Three status lamps and a magnetic switch sensor sit on a small circuit board that must stay dry behind a pool cleaner's tinted window, under up to 3 m of water. Design the enclosure for it. It fastens to the window's back at two bosses 83 mm apart, for 2.2 mm screws. Measured from the first boss along that line, the board, 65 x 16 x 1.6 mm, has its centre at 40, screw holes at 37 and 68, and lamps at 13, 21 and 29; a 4.4 mm lead leaves its back at 47. The lamps' side faces the window, 7 mm behind the bosses' faces. The switch's magnet slides past 1.6 mm in front of those faces, and the sensor must feel it. We need 30,000 a year.

Light and magnetism both have to pass a closed wall, so the box is a clear polycarbonate cup with its front shut and its back open. No seal or lid is needed: the board goes in from behind and is potted.

A ledge 1.4 mm wide runs all round at the board's depth. The board lies on it and closes the front chamber, which keeps the resin off the lamps. The cup runs on for 8 mm behind the ledge; less the board's 1.6 mm, 6.4 mm is left for resin over the board and round the lead's exit.

The front is 1.6 mm thick. Across the 14.4 mm chamber, 29 kPa gives about 0.75 x 0.029 x 14.4² / 1.6² = 1.8 MPa. The side walls thin with the draft from 1.8 mm at the ledge to 1.7 mm at the open end. Two bosses inside take the board's screws, with pilots that stop 1.4 mm short of the outer face so that they don't leak. A 1.6 mm flange with rounded ends reaches out to the two window bosses. Every face draws along one axis, so a plain two-part mould does.

CAD program (CadQuery, mm):

```python
"""Light box. A clear cup in which the light board is potted. The board lies on a ledge all round, which keeps the resin from the lamps.

x runs along the line of the window's two bosses, the first of which is at x = -61. Their faces lie on z = -12, and z points to the window.
"""

import math
import cadquery as cq

DRAFT = 0.6
TAPER = 1
LIGHT_BOX, LIGHT_BOX_Z, LIGHT_SCREWS, LIGHT_BOARD_Z, LIGHT_BOARD_SCREWS = (-56, 14, 10.5), (-12, -27), (-61, 22), -19, (-24, 7)
TINY = 2.2


def lean(depth, draft=DRAFT):
    return abs(depth) * math.tan(math.radians(draft))


def outline(z, grow=0):
    """The rounded outline of the light box at a height, moved out by grow."""
    left, right, half = LIGHT_BOX
    return (
        cq.Sketch()
        .rect(right - left + 2 * grow, 2 * (half + grow))
        .vertices()
        .fillet(max(3 + grow, 0.2))
        .moved(cq.Location(cq.Vector((left + right) / 2, 0, z)))
    )


def prism(start, end, draft=DRAFT, grow=0):
    """The outline drawn from one height to another; it narrows by the draft on its way."""
    return (
        cq.Workplane("XY")
        .placeSketch(outline(start, grow), outline(end, grow - lean(end - start, draft)))
        .loft(ruled=True)
    )


LIGHT_FLANGE_T = 1.6
LIGHT_WALL, LIGHT_LEDGE = 1.9, 1.4

front, back = LIGHT_BOX_Z
flange = (
    cq.Workplane("XY", origin=(sum(LIGHT_SCREWS) / 2, 0, front))
    .slot2D(LIGHT_SCREWS[1] - LIGHT_SCREWS[0] + 7, 7)
    .extrude(-LIGHT_FLANGE_T)
)
board_screws = cq.Workplane("XY", origin=(0, 0, LIGHT_BOARD_Z)).pushPoints([(x, 0) for x in LIGHT_BOARD_SCREWS])
bosses = board_screws.circle(2.1 * TINY / 2).extrude(front - 1 - LIGHT_BOARD_Z, taper=-TAPER)
pilots = (
    cq.Workplane("XY", origin=(0, 0, LIGHT_BOARD_Z))
    .pushPoints([(x, 0) for x in LIGHT_BOARD_SCREWS])
    .circle(round(0.77 * TINY, 1) / 2)
    .extrude(front - 1.4 - LIGHT_BOARD_Z)
)
clearances = (
    cq.Workplane("XY", origin=(0, 0, front + 1))
    .pushPoints([(x, 0) for x in LIGHT_SCREWS])
    .circle((TINY + 0.5) / 2)
    .extrude(-5)
)

result = (
    prism(front, back)
    .union(flange)
    .cut(prism(LIGHT_BOARD_Z, back - 1, -DRAFT, -LIGHT_WALL))
    .cut(prism(LIGHT_BOARD_Z, front - 1.6, grow=-LIGHT_WALL - LIGHT_LEDGE))
    .union(bosses)
    .cut(pilots)
    .cut(clearances)
)
```
